- Lever that turns a cone's push into grip. Datum: the pivot, x outward, z up.
- Pivot: 3 mm dowel in two bronze bushes, each 5 mm outside and 3 long.
- Body slot: 8.15 wide, floor at x -3 below z -5.3 and above z 18.5, open between. The body ends at x 4.5 outward and z -11.5 downward. A fixed thread's corner stands at x -4, z -2.8.
- Roller: 7 mm, 3 wide, at x -5, z 13.5, on a hardened pin 3 x 7.8 held tight by up to 0.015 mm. 90 N from the axis side.
- Spring: 4 mm outside, 10 long fitted, against the floor at z -7.5.
- Finger below: 10 wide, 1.5 mm right-angled teeth on a line through x 19, z -15.2, falling outward at 8.5°. M4 screw holes at 0, 9.5 and 19 along it; eleven positions, up to 15 inward, two screws each.
- Grip: 16 N outward at z -51.
- Swing 9°, 15° by hand.
- 2,000 a year.

The pressed pin picks the alloy. A 0.015 mm grip on 3 mm is 0.5 % strain, some 360 MPa, which would yield 6061 but not 7075-T6. Bending is mild: 16 N × 40 mm on the slotted arm gives about 25 MPa.

The blank is water-jet cut with stock to spare, as a laser can leave fine cracks in the edge of 7075. Outline, hub, tail and cross bores are then milled from both sides, the teeth from below, the screw slot from above, and the fork and spring pocket from the axis side. Hub and tail are 8 mm thick to run in the slot. The arm is 10 mm wide to match the finger, and a slanting step joins them.

An eye of 4.5 mm radius leaves 2 mm behind the bushes where the grip bears, and clears the thread corner by 0.38 mm. The tail is forked 3.2 mm wide for the roller. A blind pocket in the heel houses the spring. The heel face is cut at 15°, so it lands flat on the slot's floor when the jaw is pushed shut.

The arm's slot lets screw centres run from -6 to 11.5 mm, which puts two of the finger's three holes under it at every position.

The model, in build123d:

```python
"""Jaw. Origin: the pivot."""

from math import cos, radians, sin
from build123d import *

BODY_H = 50
SLOT_FLOOR = 10  # from the gripper's axis to the floor of the body slot
PIVOT_R = 13
PIN_D = 3
DRILL_POINT = 118
LEAD = 0.3  # lead-in of the bores
JAW_T, ARM_W, ARM_T, ARM_SLOPE = 8, 10, 5.6, 8.5
ARM_X, ARM_Z = 19, -15.2  # the inner screw, on the teeth's pitch line
ARM_END_X, ARM_END_R, ARM_ROOT_R, ARM_CHAMFER = 35.6, 3, 6, 0.3
BACK_X, BACK_Z, BACK_R, TAIL_LEAN, TAIL_Z, TAIL_R = 8.3, 11.7, 9, 30, 21.6, 2
STEP_X, STEP_Z, STEP_ANGLE = 10.6, -7.3, 40  # where the jaw widens into its arm
HEEL_U, ARM_TEETH = -18.25, 24  # the arm's teeth run on to the heel
EYE_R = 1.5 * PIN_D  # round the pivot: 2 of wall behind the bushes, on the side that bears the grip
BELLY_X = -2.8  # the inner edge above the eye
HEEL_ANGLE = 15  # pushed shut by hand, the heel lands flat on the slot's floor
NOSE_R, NOSE_RISE, NOSE_FALL, TAIL_FALL, THROAT_R = 3.2, 10, 35, 45, 3.5
ROLLER_X = -5
ROLLER_Z = 13.5
FORK_W, FORK_R, FORK_OFFSET = 3.2, 10, 6
ROLLER_PIN_GRIP = 0.015
BUSH_D = 5
HEEL_SPRING_Z, HEEL_POCKET_D, HEEL_POCKET_X = -7.5, 4.4, 7  # a blind pocket in the middle of the heel
TOOTH_PITCH, TOOTH_LAND = 1.5, 0.2
SCREW_HEAD_H = 4
ARM_SLOT_W, ARM_SLOT_FROM, ARM_SLOT_TO = 4.3, -6, 11.5
SPOTFACE_W = 7.4  # lets the inner screw's head run to the slot's end
TICK_DEPTH = 0.15
INDEX_U = 0.5
INDEX_L = 2.6
ROOT = TOOTH_PITCH / 4
CREST = ROOT - TOOTH_LAND / 2
ARM_GAPS = [HEEL_U + k * TOOTH_PITCH for k in range(ARM_TEETH)]
FLOOR_GAP = PIVOT_R - SLOT_FLOOR
HEEL_SPRING_L = FLOOR_GAP + HEEL_POCKET_X
ARM = Pos(ARM_X, 0, ARM_Z) * Rot(0, ARM_SLOPE, 0)  # the arm's frame on the jaw


def polar(length, angle):
    return Vector(length * cos(radians(angle)), length * sin(radians(angle)))


def side_view(frame, x, z):
    """A point of a tilted frame, as it lies in a sketch on Plane.XZ."""
    point = (frame * Pos(x, 0, z)).position
    return Vector(point.X, point.Z)


def meet(a, a_angle, b, b_angle):
    """Where two lines cross, each given by a point and an angle."""
    a, b, way, other = Vector(a), Vector(b), polar(1, a_angle), polar(1, b_angle)
    return a + way * ((b - a).cross(other).Z / way.cross(other).Z)


def outline(*corners):
    """A face from (point, radius) corners, listed anticlockwise."""
    with BuildSketch() as sketch:
        Polygon(*[point for point, _ in corners], align=None)
        for point, radius in corners:
            if radius:
                fillet(sketch.vertices().sort_by_distance(point)[0], radius)
    return sketch.sketch


def vee_grooves(plane, places, depth):
    """Sections of right-angled grooves, which reach so deep from their places."""
    with BuildSketch(plane) as sketch:
        with Locations(*places):
            RegularPolygon(depth, 4)
    return sketch.sketch


def engraved_line(length):
    """The groove of a pointed cutter, from the origin along +Z, for a face square to Y."""
    with BuildPart() as line:
        extrude(vee_grooves(Plane.XY, [(0, 0)], TICK_DEPTH), amount=length)
    return line.part


def jaw_outline():
    roller, back = Vector(ROLLER_X, ROLLER_Z), Vector(BACK_X, BACK_Z)
    crests, arm_top = side_view(ARM, 0, -CREST), side_view(ARM, 0, ARM_T)
    nose_top, nose_under = roller + polar(NOSE_R, 90 + NOSE_RISE), roller + polar(NOSE_R, 270 - NOSE_FALL)
    belly, heel, tail = (BELLY_X, 0), polar(FLOOR_GAP, 180 + HEEL_ANGLE), meet(back, 90 + TAIL_LEAN, (0, TAIL_Z), 0)
    lever = outline(
        (meet(heel, 90 + HEEL_ANGLE, crests, -ARM_SLOPE), 0),
        (meet(crests, -ARM_SLOPE, (ARM_END_X, 0), 90), 0),
        (meet(arm_top, -ARM_SLOPE, (ARM_END_X, 0), 90), ARM_END_R),
        (meet(arm_top, -ARM_SLOPE, back, 90), ARM_ROOT_R),
        (back, BACK_R),
        (tail, TAIL_R),
        (meet(tail, TAIL_FALL, nose_top, NOSE_RISE), THROAT_R),
        (meet(nose_top, NOSE_RISE, nose_under, -NOSE_FALL), NOSE_R),
        (meet(nose_under, -NOSE_FALL, belly, 90), THROAT_R),
        (meet(belly, 90, heel, 90 + HEEL_ANGLE), 0))
    with BuildSketch() as sketch:
        add(lever)
        Circle(EYE_R)
        fillet([v for v in sketch.vertices() if abs(Vector(v).length - EYE_R) < 0.01], THROAT_R)
    return sketch.sketch


def flank_edges(part):
    """The edges round both sides of a jaw, but for those along its teeth."""
    return [e for face in part.faces().filter_by(Axis.Y) for e in face.edges() if (ARM.inverse() * Pos(e.center())).position.Z > 0]


with BuildPart() as hub:
    extrude(Plane.XZ * jaw_outline(), amount=JAW_T / 2, both=True)
    chamfer(flank_edges(hub.part), ARM_CHAMFER)
with BuildPart() as jaw:
    extrude(Plane.XZ * jaw_outline(), amount=ARM_W / 2, both=True)
    chamfer(flank_edges(jaw.part), ARM_CHAMFER)

    # Hub and tail are thinner, to run in the slot; their chamfer leads them in
    with BuildSketch(Plane.XZ):
        with Locations((STEP_X, STEP_Z)):
            Rectangle(2 * BODY_H, BODY_H, rotation=STEP_ANGLE, align=(Align.CENTER, Align.MIN))
    extrude(amount=ARM_W, both=True, mode=Mode.SUBTRACT)
    add(hub.part)

    # Teeth, screw slot and index lines of the arm
    extrude(vee_grooves(Plane(ARM * Plane.XZ.location), [(u, -CREST) for u in ARM_GAPS], CREST + ROOT), amount=ARM_W, both=True, mode=Mode.SUBTRACT)
    for level, width in ((-ROOT, ARM_SLOT_W), (ARM_T, SPOTFACE_W)):
        with BuildSketch(Plane(ARM).offset(level)):
            with Locations(((ARM_SLOT_FROM + ARM_SLOT_TO) / 2, 0)):
                SlotCenterToCenter(ARM_SLOT_TO - ARM_SLOT_FROM, width)
        extrude(amount=ARM_T + SCREW_HEAD_H - level, mode=Mode.SUBTRACT)
    with Locations(ARM * Pos(INDEX_U, -ARM_W / 2), ARM * Pos(INDEX_U, ARM_W / 2)):
        add(engraved_line(INDEX_L), mode=Mode.SUBTRACT)

    # Fork for the roller and pocket for the spring
    with BuildSketch(Plane.XZ):
        with Locations((ROLLER_X - FORK_OFFSET, ROLLER_Z)):
            Circle(FORK_R)
    extrude(amount=FORK_W / 2, both=True, mode=Mode.SUBTRACT)
    with BuildSketch(Plane.YZ.offset(HEEL_POCKET_X)):
        with Locations((0, HEEL_SPRING_Z)):
            Circle(HEEL_POCKET_D / 2)
    extrude(amount=-HEEL_SPRING_L, mode=Mode.SUBTRACT)

    # Seats of the pivot bushes and the roller pin
    near, far = Plane.XZ.offset(JAW_T / 2), Plane.ZX.offset(JAW_T / 2)
    for mouths, d in (((near, far), BUSH_D), ((near * Pos(ROLLER_X, ROLLER_Z),), PIN_D - ROLLER_PIN_GRIP)):
        with Locations(*mouths):
            CounterSinkHole(d / 2, d / 2 + LEAD, JAW_T, DRILL_POINT)

result = jaw.part
```
